Fourteen lithium cells, a block 231 × 124 × 232 mm weighing 10.7 kg, need a case that a farmer drops into a spraying drone and lifts out many times a day. From the middle of the case's floor, two fixed guide plates 8 mm thick face it 135 mm to each side, 56 mm wide at their top edges 235 mm up and spreading to 61 mm lower down; these carry the battery, 350 N in a hard landing. Two upright runners on each plate stand out toward the case, by 0.6 mm at the top and 3 mm at the foot. The drone's power connector points upward 135 mm behind the middle, into an 84 × 22 mm socket whose mouth is 242 mm up, above a tail surface at 237 mm, and a spring catch sits behind it. The socket hangs from the battery's management board (BMS), which is screwed down 259 mm up at four points, 48 mm to each side and 84 and 120 mm behind the middle. The cells need cooling air, a fire must not spread, a lid closes the top, and 30,000 are needed a year.

Flame-retardant PC-ABS suits a deep box full of lithium cells: it is tough when dropped and moulds to one 2.5 mm wall.

The connector stands high and behind the cells, so the case is a deep box with a shallow ledge at its rim that reaches back over it, clearing the tail by 2 mm. The weight must not rest there. On each flank four ribs stand on the guide's top edge instead. Shared by eight ribs, 350 N is 44 N each, on about 17 mm².

Two rails on each flank embrace the guide. Rails and walls taper by 0.6°, which the mould needs anyway, so the play closes to 0.2 mm as the case comes home.

Sixteen slots in the floor let air in beside the cells, and seven under the ledge let it out. Eight lugs outside the walls take the lid's screws, clear of the cells. The catch's two holes lie across the mould's pull and are drilled.

The part in CadQuery (millimetres):

```python
"""Battery case."""

from math import cos, radians, sin, tan
import cadquery as cq

FRAME_Z, FRAME_RISE = 558, 10  # the drone's frame: height of its middle, and its rise toward the tail in degrees
HINGE_Y = 284
DRAFT = 1
WALL = 2.5  # the case's walls and floor
SIDES = (1, -1)
CLEARANCE = {3: 3.4, 4: 4.5, 5: 5.5, 6: 6.4, 8: 8.2}
TAIL = cq.Vector(0, HINGE_Y * cos(radians(FRAME_RISE)), FRAME_Z + HINGE_Y * sin(radians(FRAME_RISE)))


def slope(angle):
    return tan(radians(angle))


def level(z, x=0, y=0):
    """A horizontal workplane at height z."""
    return cq.Workplane("XY", origin=(x, y, z))


BATTERY = cq.Vector(0, 183, 420)
GUIDE_X = 135
GUIDE_WIDE = 56
GUIDE_TOP = 235
GUIDE_PLAY = 0.2
PACK_WIDE, PACK_DEEP, PACK_STEP, PACK_DRAFT = 269, 140, 0.3, 0.6


def guide_half(z):
    return GUIDE_WIDE / 2 + (GUIDE_TOP - z) * slope(PACK_DRAFT)


CHANNEL_Z = 50
BLADES_Y = 38
BLADES_TOP = CHANNEL_Z + 4
PACK_RIM = 263
LEDGE_HALF, LEDGE_END = 68, 156
SOCKET_CLEAR, LEDGE_CLEAR = 1, 2  # the guides carry the battery, not its connector
PACK_SOCKET = TAIL - BATTERY + cq.Vector(0, BLADES_Y, BLADES_TOP + SOCKET_CLEAR)
LEDGE_Z = (TAIL - BATTERY).z + CHANNEL_Z + LEDGE_CLEAR
BMS = cq.Vector(0, 52, PACK_SOCKET.z + 17)
BMS_SCREWS = [(s * 48, y) for s in SIDES for y in (32, 68)]
LUG_OUT = 4.6
LUG_DEEP = 14
LID_SCREWS = [
    (s * (x + LUG_OUT), y)
    for s in SIDES
    for x, y in ((PACK_WIDE / 2, -46), (PACK_WIDE / 2, 0), (PACK_WIDE / 2, 46), (LEDGE_HALF, 134))
]
LEAN = radians(PACK_DRAFT)
CATCH = cq.Plane(  # on the ledge's rear wall
    origin=(0, LEDGE_END - 12 * sin(LEAN), PACK_RIM - 12 * cos(LEAN)),
    xDir=(1, 0, 0),
    normal=(0, cos(LEAN), -sin(LEAN)),
)
CATCH_SCREW = 21


def oblong(w, h, r):
    return cq.Sketch().rect(w, h).vertices().fillet(r)


def pack_plan(inset):
    w, d = PACK_WIDE / 2 - inset, PACK_DEEP / 2 - inset
    ledge, end = LEDGE_HALF - inset, LEDGE_END - inset
    corners = [(-w, -d), (w, -d), (w, d), (ledge, d), (ledge, end), (-ledge, end), (-ledge, d), (-w, d)]
    return (
        cq.Sketch()
        .polygon(corners + corners[:1])
        .vertices("not (>X or <X or >Y)")
        .fillet(3 + inset)
        .reset()
        .vertices(">X or <X or >Y")
        .fillet(12 - inset)
    )


def pack_body(wall=0):
    inset = wall + PACK_STEP
    lower = (
        level(LEDGE_Z + wall)
        .placeSketch(oblong(PACK_WIDE - 2 * inset, PACK_DEEP - 2 * inset, 12 - wall))
        .extrude(-LEDGE_Z, taper=PACK_DRAFT)
    )
    upper = (
        level(PACK_RIM)
        .placeSketch(pack_plan(wall))
        .extrude(-(PACK_RIM - LEDGE_Z - wall), taper=PACK_DRAFT)
    )
    return lower.union(upper)


def lug(x, y, half, reach):
    """A lug round the screw at x, y, which reaches that far into the wall."""
    s = 1 if x > 0 else -1
    plan = (
        cq.Sketch()
        .rect(2 * LUG_OUT + reach, 2 * half)
        .vertices(">X" if x > 0 else "<X")
        .fillet(4)
    )
    return level(PACK_RIM, x - s * reach / 2, y).placeSketch(plan).extrude(-LUG_DEEP, taper=DRAFT)


def battery_case_moulding():
    """On each flank two rails embrace the guide, and four ribs stand on its top."""
    rail_y = guide_half(PACK_RIM) + GUIDE_PLAY + 2.4
    rails = (
        level(PACK_RIM)
        .pushPoints([(s * (GUIDE_X + 1), j * rail_y) for s in SIDES for j in SIDES])
        .rect(13, 4.8)
        .extrude(-(PACK_RIM - 110), taper=PACK_DRAFT)
    )
    ribs = (
        level(PACK_RIM)
        .pushPoints([(s * (GUIDE_X + 3), y) for s in SIDES for y in (-20, -12, 12, 20)])
        .rect(9, 3)
        .extrude(-(PACK_RIM - GUIDE_TOP), taper=PACK_DRAFT)
    )
    body = pack_body().union(rails).union(ribs)

    for x, y in LID_SCREWS:
        body = body.union(lug(x, y, LUG_OUT, 2))
    lid_holes = (
        level(PACK_RIM - LUG_DEEP)
        .pushPoints(LID_SCREWS)
        .circle(3.5 / 2)
        .extrude(LUG_DEEP, taper=PACK_DRAFT)
    )
    body = body.cut(lid_holes).cut(pack_body(WALL))

    bms_posts = (
        level(LEDGE_Z + 1, y=BMS.y)
        .pushPoints(BMS_SCREWS)
        .circle(7 / 2)
        .extrude(BMS.z - LEDGE_Z - 1, taper=DRAFT)
    )
    bms_holes = (
        level(LEDGE_Z + 6, y=BMS.y)
        .pushPoints(BMS_SCREWS)
        .circle(2.3 / 2)
        .extrude(BMS.z - LEDGE_Z - 6)
    )
    body = body.union(bms_posts).cut(bms_holes)

    socket = level(LEDGE_Z, y=PACK_SOCKET.y).placeSketch(oblong(84.6, 22.6, 4)).extrude(3)

    # air comes in beside the cells and leaves under the ledge
    inlets = (
        level(0)
        .placeSketch(cq.Sketch().rarray(244, 12, 2, 8).rect(8, 3).reset().vertices().fillet(1))
        .extrude(WALL, taper=3)
    )
    outlets = (
        level(LEDGE_Z, y=86)
        .placeSketch(cq.Sketch().rarray(12, 1, 7, 1).rect(3, 18).reset().vertices().fillet(1))
        .extrude(WALL, taper=3)
    )
    return body.cut(socket).cut(inlets).cut(outlets)


catch_holes = (
    cq.Workplane(CATCH)
    .pushPoints([(s * CATCH_SCREW, 0) for s in SIDES])
    .circle(CLEARANCE[3] / 2)
    .extrude(3, both=True)
)

result = battery_case_moulding().cut(catch_holes)
```
